Background: the counter of a mobile sales cart lies on a 3 mm plastic deck, which rests on an aluminium frame. Two cross members, one design, close this frame at front and rear.

Requirements, from the floor under the wheel axis on the centre line (x rearward, y across, z up):
- Top face at z = 725, directly under the deck; centres at x = −42.5 and x = 525.
- Ends meet longitudinal 25 mm square tubes with inner faces at y = ±210.
- Front member: two 25 mm uprights end under it at z = 700, y = ±72.5. It also holds the wooden front board, whose underside is at z = 728, by 4.2 × 16 tapping screws (heads 8 mm across) at y = ±150, driven from below. At least 10 mm of thread must be in the wood.
- Rear member: two 25 mm stubs join its rear face at y = ±65.
- A customer leans with 200 N.
- Yearly need: 100.

Top face and uprights leave 25 mm of height, so 25 × 25 × 2 tube in 6061-T6, sawn to 420 mm and welded in, matches everything around it. A 200 N lean at mid-span gives at most 21 N m, or 16 MPa.

The screws decide the holes. If a head sat under the tube, a 16 mm screw would never reach the board. So each position has a 9 mm hole in the lower wall, which the 8 mm head passes, and a 4.5 mm hole in the upper wall, which it clamps. From there the screw crosses 2 mm of wall and 3 mm of deck, and 11 mm bites into the wood. No wall is squeezed.

The holes lie 150 mm to each side of the middle. At the rear they stay unused; drilling them anyway keeps one piece and one jig for both places.

CAD program (CadQuery, mm):

```python
"""Top cross tube. It is drawn along z from the middle of its end at y = -210; in the cart its z runs along y, its x points up and its y to the rear."""

import cadquery as cq

LEFT, RIGHT = -1, 1
SIDES = (LEFT, RIGHT)
BOARD_SCREW_Y = 150
TUBE = 25
TUBE_WALL = 2
SIDE_Y = 222.5
CLEAR = {3: 3.4, 4: 4.5, 5: 5.5, 6: 6.6, 8: 9}  # clearance holes
HEAD_HOLE = 9
CROSS_HALF = SIDE_Y - TUBE / 2
TUBE_R = 2


def make_top_cross_tube():
    length = 2 * CROSS_HALF
    inside = TUBE - 2 * TUBE_WALL
    part = (
        cq.Workplane("XY")
        .rect(TUBE, TUBE)
        .extrude(length)
        .edges("|Z")
        .fillet(TUBE_R)
        .cut(cq.Workplane("XY").rect(inside, inside).extrude(length))
    )
    screws = [(0, CROSS_HALF + side * BOARD_SCREW_Y) for side in SIDES]
    seat = cq.Workplane("YZ", origin=(-TUBE / 2, 0, 0)).pushPoints(screws)
    # a screw's head passes one wall, and clamps the other
    for d, depth in ((CLEAR[4], TUBE), (HEAD_HOLE, TUBE_WALL)):
        part = part.cut(seat.circle(d / 2).extrude(depth))
    return part


result = make_top_cross_tube()
```
